Along a robot's hollow forearm a tubular shaft takes 76 N m at most, at up to 1,240 rpm, from a gear wheel at the rear to a spline whose front end lies 688 mm ahead of the datum, and this part is its rear length, with the wheel and the bearing. The datum is the rear face of that bearing, 50 × 80 × 16 mm; the wheel's hub, bored 49.97 mm with a 6 mm keyway for a low key 18 mm long, fills the 24 mm behind it, and directly behind that bore sits another bearing which the shaft must not touch. A second shaft, 38 mm across, turns independently inside, the forearm leaves a 72 mm passage but is entered from the front through a 60 mm hole, the lathes take work up to 650 mm long, and 3,000 are needed a year.

From wheel to spline the shaft is 710 mm long, more than the lathe takes. I split it and make this rear length 615 mm, which leaves only a short splined end to weld on. Its last 15 mm are a 46.96 mm spigot that centres the end piece for the weld.

Drawn 42CrMo4 tube saves boring. The 41 mm bore clears the inner shaft by 1.5 mm all round, and the outside is 54 mm.

At the rear it is turned to 50.01 mm over 38 mm, one seat for wheel and bearing, and the step to 54 mm locates the bearing. The bearing's own rounded corner reaches 52 to 53 mm, and the 0.9 mm chamfer of the other edges would leave the step flat only to 52.2 mm, so that it hardly touched the ring. I break that one edge by only 0.2 mm, which keeps the step flat to 53.6 mm and gives the ring 0.3 to 0.8 mm to bear on all round. The seat stops 2 mm inside the wheel's bore, clear of the bearing behind. It is ground after welding, so that it runs true with the finished shaft.

The low key needs a slot only 2.5 mm deep and leaves 2 mm of wall. Taken as a tube of 45 × 41 mm, that section sees 14 MPa.

The model, in CadQuery:

```python
"""J4 shaft, its rear length. z runs forward along the axis, and the datum, the bearing's rear face, lies at z = 296."""

import cadquery as cq

KEY = {5: (5, 3, 2.3), 6: (4, 2.5, 1.6), 8: (7, 4, 3.3), 10: (8, 5, 3.3)}  # DIN 6885 by width, 6 in the low form: height, depth in shaft and hub
SLIP = 0.04  # off a shaft that slides into its bore
K5 = 0.01
SHOULDER_EDGE = 0.2  # the chamfer on a step that locates a bearing, whose own corner takes up to 1.5 mm of it

seat, d, bore = 50, 54, 41
rear, shoulder = 274, 312
chamfer = 0.9
J4_KEYS = (6, 18, (285,))
SHAFT_SEAM, SHAFT_LAP = 600, 15  # each shaft is two lengths that fit the lathe, lapped, TIG-welded flush and straightened

seam = rear + SHAFT_SEAM
end = seam + SHAFT_LAP
lap = (d + bore) // 2

seat_radius = (seat + K5) / 2
spigot_radius = (lap - SLIP) / 2

# Profile of (radius, z)
profile = [
    (seat_radius - chamfer, rear),
    (seat_radius, rear + chamfer),
    (seat_radius, shoulder),
    (d / 2 - SHOULDER_EDGE, shoulder),
    (d / 2, shoulder + SHOULDER_EDGE),
    (d / 2, seam - chamfer),
    (d / 2 - chamfer, seam),
    (spigot_radius, seam),
    (spigot_radius, end - chamfer),
    (spigot_radius - chamfer, end),
    (bore / 2 + chamfer, end),
    (bore / 2, end - chamfer),
    (bore / 2, rear + chamfer),
    (bore / 2 + chamfer, rear),
]
shaft = cq.Workplane("XZ").polyline(profile).close().revolve(360, (0, 0), (0, 1))

# Keyways, on the shaft's +x side
width, length, middles = J4_KEYS
height, depth, _ = KEY[width]
slots = (
    cq.Workplane(cq.Plane(origin=(seat / 2 - depth, 0, 0), xDir=(0, 0, 1), normal=(1, 0, 0)))
    .pushPoints([(z, 0) for z in middles])
    .slot2D(length, width)
    .extrude(height)
)

result = shaft.cut(slots)
```
